- Roof of a hexacopter's hub; 50 a year. Datum: hub centre, x along arm 1, arms every 60°. The maker can't cut carbon.
- Hinge blocks below: M4 threads 170 and 182 mm out, ±15 mm across. Each pushes inward with 0.9 kN.
- Walls, 2 mm thick, 172 mm out between arms; two 16 mm tabs each, 90 mm apart.
- M3 spacers: (0, ±77), (100, ±38), (-144, ±38).
- A 128 mm round board at the centre must lift out; a sealed battery tray covers it.
- Electronics at y ±122, reached under sealed lids 120 x 72 mm centred on y ±124, with M3 screws on 106 x 58 mm.
- Battery sockets at (130, ±45): body 15.5 x 36 mm with 2 mm corners, M3 ears 47 mm apart along y.
- Fuse: M3 at (106, ±8), leads at (106, ±20).

Nearly everything in the hub is reached through this plate, so the question is how much can be cut away. I open a 140 mm hole for the board and two 104 x 56 mm windows, which leave an 8 mm sealing land under each lid's edge.

The narrowest section runs across the middle, through hole and windows: 97 mm of width remains. Three arms on one side push 0.9 x (1 + 0.5 + 0.5) = 1.8 kN across it, or about 6 MPa on average at 3 mm thickness. Phenolic laminate carries that easily, insulates round the battery sockets and routes cleanly.

The windows have 10 mm corners to keep cracks from starting. The wall slots are round-ended, 18.4 x 2.2 mm, so that a cutter makes them in one pass and the square tabs still enter. Lid screws need threads in a thin sheet, so their holes are 4.2 mm for pressed-in nuts.

The edge lies 192 mm out at the arms and 178 mm between them.

The part in build123d (millimetres):

```python
"""Upper plate."""

import math
from build123d import *

ARMS = 6
PLATE_T = 3
HUB_FLAT = 178
WALL_FLAT = 172
WALL_T = 2
TAB_W = 16
TAB_PITCH = 90
TAB_PLAY = 0.2
HATCH_D = 140
HATCH_WAY = (104, 56)
HATCH_R = 10
HATCH_Y = 124
HATCH_PITCH = (106, 58)
BROACH_HOLE = 4.2
SPACERS = [(0, 77), (0, -77), (100, 38), (100, -38), (-144, 38), (-144, -38)]
COAX_D = 8
INLET = (130, 45)
QS8 = (15.5, 36)
QS8_EARS = 47
FUSE_X = 106
FUSE_PITCH = 16
FUSE_POLES = 40
BLOCK_SCREWS = [(x, y) for x in (170, 182) for y in (-15, 15)]
PIVOT_X = 200
HEEL_R = 8
CLEAR = {3: 3.4, 4: 4.5}


def sin(angle):
    return math.sin(math.radians(angle))


def cos(angle):
    return math.cos(math.radians(angle))


def turned(point, angle):
    return point[0] * cos(angle) - point[1] * sin(angle), point[0] * sin(angle) + point[1] * cos(angle)


def grid(pitch, centre=(0, 0)):
    return [(centre[0] + i * pitch[0] / 2, centre[1] + j * pitch[1] / 2) for i, j in ((1, 1), (-1, 1), (-1, -1), (1, -1))]


SIDES = (1, -1)
ARM_ANGLES = [360 / ARMS * k for k in range(ARMS)]
WALL_ANGLES = [angle - 90 for angle in ARM_ANGLES]
PLATE_END = PIVOT_X - HEEL_R  # the edge lies over the inner end of the arm's root, 8 mm inside the arm's pivot
CUT = Mode.SUBTRACT


def rounded(corners):
    """A sketch of a polygon whose corners (x, y, radius) are rounded."""
    with BuildSketch() as sketch:
        Polygon(*[corner[:2] for corner in corners], align=None)
        for x, y, radius in corners:
            if radius:
                fillet(sketch.vertices().sort_by_distance((x, y, 0))[0], radius)
    return sketch.sketch


def plate_corners():
    half = (HUB_FLAT - PLATE_END * cos(30)) / sin(30)
    return [(*turned((PLATE_END, s * half), angle), 3) for angle in ARM_ANGLES for s in (-1, 1)]


WALL_SLOT = (TAB_W + WALL_T + 2 * TAB_PLAY, WALL_T + TAB_PLAY)
WALL_SLOTS = [(turned((WALL_FLAT, s * TAB_PITCH / 2), angle), angle + 90) for angle in WALL_ANGLES for s in SIDES]
HATCH_SCREWS = [point for s in SIDES for point in grid(HATCH_PITCH, (0, s * HATCH_Y))]
BLOCK_HOLES = [turned(point, angle) for angle in ARM_ANGLES for point in BLOCK_SCREWS]
INLETS = [(INLET[0], s * INLET[1]) for s in SIDES]
INLET_SCREWS = [(x, y + s * QS8_EARS / 2) for x, y in INLETS for s in SIDES]
INLET_WINDOW, INLET_R = (QS8[0] + 0.6, QS8[1] + 0.6), 2
FUSE_SCREWS, FUSE_LEADS = ([(FUSE_X, s * pitch / 2) for s in SIDES] for pitch in (FUSE_PITCH, FUSE_POLES))
UPPER_HOLES = {CLEAR[4]: BLOCK_HOLES, CLEAR[3]: SPACERS + INLET_SCREWS + FUSE_SCREWS, BROACH_HOLE: HATCH_SCREWS, COAX_D: FUSE_LEADS}


def make_sheet(corners, thickness, holes):
    with BuildPart() as sheet:
        with BuildSketch():
            add(rounded(corners))
            for diameter, points in holes.items():
                with Locations(*points):
                    Circle(diameter / 2, mode=CUT)
        extrude(amount=thickness)
    return sheet.part


def make_hub_plate(holes):
    with BuildPart() as plate:
        add(make_sheet(plate_corners(), PLATE_T, holes))
        with BuildSketch():
            with Locations(*[Location(point, angle) for point, angle in WALL_SLOTS]):
                SlotOverall(*WALL_SLOT)
        extrude(amount=PLATE_T, mode=CUT)
    return plate.part


with BuildPart() as plate:
    add(make_hub_plate(UPPER_HOLES))
    with BuildSketch():
        Circle(HATCH_D / 2)
        with Locations(*[(0, s * HATCH_Y) for s in SIDES]):
            RectangleRounded(*HATCH_WAY, HATCH_R)
        with Locations(*INLETS):
            RectangleRounded(*INLET_WINDOW, INLET_R)
    extrude(amount=PLATE_T, mode=CUT)

result = plate.part
```
